- **Quantity:** 4.8 million a year, 24 in each of 200,000 gearbox bearings.
- **Job:** carry the radial load from a turning shaft to a fixed outer raceway.
- **Running surfaces:** a 30 mm shaft and a 35.025 mm raceway, both hard and ground. The full set must leave a bore of 30.020 to 30.033 mm.
- **Ends:** two flat ribs, 8.05 mm either side of the mid-plane. The roller needs at least 0.1 mm of end play between them.
- **Raceway land:** it stops 7.55 mm either side of the mid-plane, at a relief with a distinct edge.
- **Cage:** a window 16.1 mm long and 2.68 mm wide at the roller's axis. The roller is pushed in through a slightly narrower gap.
- **Load:** 4.2 kN on the worst-placed roller, at peak.
- **Speed:** about 52,000 rpm in its window, in oil.

Half the difference between 35.025 and 30.025 mm sets the diameter at 2.5 mm. Sorting in 2 micron bands lets each raceway get rollers that bring the bore into its range.

The length is 15.8 mm, which leaves 0.3 mm between the ribs. The flat ends only touch the ribs lightly, so they stay as formed.

At 4.2 kN over 15 mm, the line pressure on the shaft is about 3,000 MPa. A plain cylinder would add a peak at each end and on the raceway's relief edges. So the middle 10.8 mm is straight. From there a tangent arc falls away toward each end, by about 6 microns a side where the 0.4 mm corner radius begins.

Rolling contact calls for hardened 100Cr6. At millions a year, the blanks are cropped from wire and formed in one blow, then hardened, ground with the crown, tumbled and superfinished.

The model, in CadQuery:

```python
"""Needle roller. Crowned toward its flat ends, with rounded corners; the origin is its middle."""

import math

import cadquery as cq

ROLLER_D = 2.5
ROLLER_L = 15.8
ROLLER_CORNER_R = 0.4
CROWN = 0.008  # a side: the ends fall away in an arc, so that no edge bears
CROWN_L = 2.5

radius, end = ROLLER_D / 2, ROLLER_L / 2

# The crown arc leaves the straight track tangentially and runs into the corner arc
crown_r = (CROWN**2 + CROWN_L**2) / (2 * CROWN)
crown_angle = math.asin((CROWN_L - ROLLER_CORNER_R) / (crown_r - ROLLER_CORNER_R))
crown_x = radius - crown_r * (1 - math.cos(crown_angle))
crown_z = end - CROWN_L + crown_r * math.sin(crown_angle)
flat_r = crown_x - ROLLER_CORNER_R * math.cos(crown_angle)

result = (
    cq.Workplane("XZ")
    .moveTo(0, -end)
    .lineTo(flat_r, -end)
    .tangentArcPoint((crown_x, -crown_z), relative=False)
    .tangentArcPoint((radius, CROWN_L - end), relative=False)
    .lineTo(radius, end - CROWN_L)
    .tangentArcPoint((crown_x, crown_z), relative=False)
    .tangentArcPoint((flat_r, end), relative=False)
    .lineTo(0, end)
    .close()
    .revolve(360, (0, 0), (0, 1))
)
```
